- One of two equal blades of a drone's propeller that turns clockwise, seen from above.
- Datum: the blade's pivot, a 2 mm steel pin parallel to the motor shaft and 7.5 mm from it.
- The hub's slot is 3.0 mm high. Its cheeks end about 4.3 mm beyond the pin, and a post stands 5.5 mm behind it.
- The blade swings freely, about 100° each way from straight out, and opens by spinning.
- The next rotor's shaft is 224 mm away and carries an equal propeller.
- Hover: 0.67 N of lift a blade at about 5,100 rpm, with as little power as possible. Peak: 1.35 N at 7,300 rpm; the motor gives 0.04 N·m.
- Outdoors, dry, with knocks from grass and from packing.
- 240,000 a year.

Low hover power asks for a large disc. A 93 mm blade gives a tip radius of 100.5 mm and leaves 23 mm to the next propeller.

I mould it in PA6-GF30, gated at the root so that the fibres lie along the blade. At 7,300 rpm its 2.5 g or so, centred about 46 mm from the shaft, pulls with roughly 67 N. Beside the pin hole the root has (7.4 - 2.2) x 2.8 = 14.6 mm², so the stress is about 4.6 MPa.

The root is 2.8 mm thick in the 3.0 mm slot and rounded behind, so it turns past the post. The 2.2 mm hole runs freely on the pin. Where the blade leaves the root, a swelling about 3.6 mm thick carries the load into the thin section.

The chord is widest, 21 mm, about a third of the way out. Twist falls from 18.5° there to 9° at the tip, as the air meets the faster outer part at a flatter angle. Thickness falls to 1.1 mm.

CAD program (build123d, mm):

```python
"""Blade clockwise."""

import math
from build123d import *

DOWEL_RUN = 2.2
ROOT_W, ROOT_T, ROOT_L, BLADE_L = 7.4, 2.8, 4.5, 93
FAIRING = (4, 9.5, 12, 1.65)  # the swelling where a blade leaves its root: from, thickest at, to, and 0.15 less than its greatest radius
BLADE = [(3, -3.5, 3.3, 0, 2.5, 0), (7, -4.9, 3.7, 5, 2.3, 0), (11, -6.1, 6.4, 12, 2, 0.2), (17, -7.2, 10.7, 17, 1.8, 0.5), (25, -7.8, 13.3, 18.5, 1.7, 0.8),
         (34, -8, 13.2, 17.5, 1.6, 0.9), (47, -7.9, 11.3, 15, 1.5, 0.8), (63, -7.2, 8.1, 12, 1.3, 0.6), (79, -5.9, 5.3, 10, 1.2, 0.4), (88, -4.7, 3.6, 9, 1.1, 0.3)]
BLADE_EDGE = 0.7
SIDES = (1, -1)
CUT = Mode.SUBTRACT


def corners(points):
    """Each corner of an anticlockwise outline: its place, the ways in and out, its turn and its radius."""
    flat = [Vector(x, y) for x, y, _ in points]
    for k, here in enumerate(flat):
        into, out = (here - flat[k - 1]).normalized(), (flat[(k + 1) % len(flat)] - here).normalized()
        yield here, into, out, math.atan2(into.cross(out).Z, into.dot(out)), points[k][2]


def inset(points, d):
    moved = []
    for here, into, out, turn, r in corners(points):
        p = here + Vector(0, 0, 1).cross(into + out).normalized() * (d / math.cos(turn / 2))
        moved.append((p.X, p.Y, r and max(r - math.copysign(1, turn) * d, 0.3)))
    return moved


def outline(points, z=0, on=Plane.XY):
    """The sketch of an outline with round corners."""
    ends, edges = [], []
    for here, into, out, turn, r in corners(points):
        reach = r * math.tan(abs(turn) / 2)
        ends.append((here - into * reach, here + out * reach, into))
    for k, (start, end, into) in enumerate(ends):
        if (start - ends[k - 1][1]).length > 1e-6:
            edges.append(Edge.make_line(ends[k - 1][1], start))
        if (end - start).length > 1e-6:
            edges.append(Edge.make_tangent_arc(start, into, end))
    return on.offset(z).location * Face(Wire(edges))


def pad(points, z0, z1, draft=1, on=Plane.XY, mode=Mode.ADD):
    """An outline raised from z0 to z1, narrowing by its draft."""
    if draft:
        loft([outline(points, z0, on), outline(inset(points, abs(z1 - z0) * math.tan(math.radians(draft))), z1, on)], ruled=True, mode=mode)
    else:
        extrude(outline(points, z0, on), amount=z1 - z0, dir=on.z_dir, mode=mode)


def posts(spots, z0, z1, d, draft=0.75, on=Plane.XY, mode=Mode.ADD):
    """Round posts rooted at z0, d across at their free end z1."""
    root, h = d / 2 + abs(z1 - z0) * math.tan(math.radians(draft)), abs(z1 - z0)
    with Locations(*(on.location * Pos(x, y, (z0 + z1) / 2) for x, y in spots)):
        Cone(*((root, d / 2) if z1 > z0 else (d / 2, root)), h, mode=mode) if draft else Cylinder(d / 2, h, mode=mode)


def holes(spots, z0, z1, d, draft=0, on=Plane.XY):
    posts(spots, z0, z1, d, draft, on, CUT)


def turned(profile, on=Plane.XY, mode=Mode.ADD):
    """A profile of radius, height and corner radius, revolved about the normal of its plane."""
    side = Plane(on.origin, x_dir=on.x_dir, z_dir=-on.y_dir)
    revolve(outline([(*p, 0)[:3] for p in profile], on=side), Axis(on.origin, on.z_dir), mode=mode)


HERE = [(0, 0)]
ALONG_X = Plane.YZ  # sketches in y and z


def blade_rows():
    """The blade's sections, a little wider and longer than its plan: three points of each camber line, and the thickness."""
    for x, lead, trail, pitch, thick, camber in [*BLADE, (BLADE_L + 1, *BLADE[-1][1:])]:
        slope, ys = math.tan(math.radians(pitch)), (lead - 0.5, (lead + trail) / 2, trail + 0.5)
        yield [Vector(x, y, -y * slope + rise) for y, rise in zip(ys, (-camber / 2, camber / 2, -camber / 2))], thick


def airfoil(line, thick):
    upper, lower = ([p + Vector(0, 0, s * t / 2) for p, t in zip(line, (BLADE_EDGE, thick, BLADE_EDGE))] for s in SIDES)
    return Face(Wire([Edge.make_spline(upper), Edge.make_line(upper[2], lower[2]), Edge.make_spline(lower[::-1]), Edge.make_line(lower[0], upper[0])]))


with BuildPart() as blade:
    loft([airfoil(*row) for row in blade_rows()])
    with BuildSketch():
        with BuildLine():
            lead, trail = ([(row[0] + 0.5 * (row is BLADE[0]), row[k]) for row in BLADE] for k in (1, 2))
            Spline(*lead, (BLADE_L - 1.5, -3.3), (BLADE_L, -0.5), (BLADE_L - 1.5, 2.2), *trail[::-1])
            Line(trail[0], lead[0])
        make_face()
    extrude(amount=10, both=True, mode=Mode.INTERSECT)
    half = ROOT_W / 2
    pad([(ROOT_L, -half, 1), (ROOT_L, half, 1), (-half, half, half), (-half, -half, half)], -ROOT_T / 2, ROOT_T / 2, 0)
    start, thickest, end, r = FAIRING
    turned([(0, start), (r - 0.65, start), (r + 0.25, thickest + 0.6, 2), (0.5, end), (0, end)], ALONG_X)
    holes(HERE, -ROOT_T, ROOT_T, DOWEL_RUN)

result = blade.part
```
